- Drives one finger joint of a robot hand through a bronze wheel, which is cut to match it.
- Reduction 20:1. The axes cross at a right angle, 11.2 mm apart.
- The wheel may measure 16 mm over its rims.
- The joint must hold its load with the motor off.
- Motor shaft: 3 mm, with a flat 1.3 mm from its axis. It must not carry thrust.
- A thrust bearing, 3 x 8 mm, stands at each end; their faces are 9.05 mm apart, 0.05 of it for end play.
- The slot round the worm is 10.4 mm wide.
- Load: 1.2 N m at the wheel, peak, in both directions. Greased, running in bursts.
- 120 a year.

Holding without power needs a small lead angle, so the worm has a single start and should be as thick as the slot allows. The module settles it. With 0.6 the worm would measure 11.6 mm over its thread and not fit. With 0.8 its pitch diameter falls to 6.4 mm and the lead angle rises to 7°. Module 0.7 gives 8.4 mm, 9.8 over the thread, and 4.8°. It holds as long as friction stays above 0.08.

At the peak the wheel pushes the worm along with 1.2 / 0.007 = 171 N. Short hubs pass that to the thrust bearings, and the D-shaped bore slides on the shaft with 0.04 mm of play, so the motor is spared.

I turn it from 16MnCr5, thread it in the same chucking and broach the flat. Then it is case-hardened and polished, to spare the bronze. Both ends are chamfered down to the root, so the thread runs out blunt.

The part in build123d (millimetres):

```python
"""Worm. One right-handed start; the groove passes +x at z = 0."""

import math
from build123d import *

SLIP = 0.04
GEAR_MODULE = 0.7
WORM_D = 8.4
WORM_LEN = 9
WORM_HUB = 0.8
BACKLASH = 0.04
MOTOR_SHAFT = 3
SHAFT_FLAT = 1.3
CUT = Mode.SUBTRACT


def polygon(points, plane=Plane.XY):
    turn = sum(a[0] * b[1] - a[1] * b[0] for a, b in zip(points, [*points[1:], points[0]]))
    with BuildSketch(plane) as sketch:
        Polygon(*(points if turn > 0 else points[::-1]), align=None)
    return sketch.sketch


def half_section(contour):
    """The sketch of a turned piece from its (radius, z) corners; a third number is the radius of an arc to that corner."""
    with BuildSketch(Plane.XZ) as sketch:
        with BuildLine():
            for a, b in zip(contour, [*contour[1:], contour[0]]):
                RadiusArc(a[:2], b[:2], b[2]) if len(b) > 2 else Line(a[:2], b[:2])
        make_face()
    return sketch.sketch


WORM_PITCH, FLANK = math.pi * GEAR_MODULE, math.tan(math.radians(20))
WORM_TIP, WORM_ROOT = WORM_D / 2 + GEAR_MODULE, WORM_D / 2 - 1.25 * GEAR_MODULE


def worm_gap(r):
    """Half the width of the worm's groove at a radius."""
    return WORM_PITCH / 4 + BACKLASH / 4 + (r - WORM_D / 2) * FLANK


def worm_contour():
    """Both ends are chamfered to the root, so that the thread runs out blunt."""
    a, hub, end, shoulder = SHAFT_FLAT, WORM_ROOT - 0.1, WORM_LEN / 2, WORM_LEN / 2 - WORM_HUB
    crest = shoulder - WORM_TIP + hub
    return [(a, -end), (hub, -end), (hub, -shoulder), (WORM_TIP, -crest), (WORM_TIP, crest), (hub, shoulder), (hub, end), (a, end)]


def worm_bore():
    with BuildSketch() as bore:
        Circle((MOTOR_SHAFT + SLIP) / 2)
        split(bisect_by=Plane.YZ.offset(SHAFT_FLAT + SLIP / 2), keep=Keep.BOTTOM)
    return bore.sketch


out = WORM_TIP + 0.1
groove = Solid.sweep(polygon([(WORM_ROOT, -worm_gap(WORM_ROOT)), (out, -worm_gap(out)), (out, worm_gap(out)), (WORM_ROOT, worm_gap(WORM_ROOT))], Plane.XZ).face(),
                     Edge.make_helix(WORM_PITCH, WORM_PITCH, WORM_D / 2), is_frenet=True)
with BuildPart() as worm:
    revolve(half_section(worm_contour()), Axis.Z)
    extrude(worm_bore(), WORM_LEN, both=True, mode=CUT)
    for turn in range(-3, 3):
        add(Pos(0, 0, turn * WORM_PITCH) * groove, mode=CUT, clean=False)

result = worm.part
```
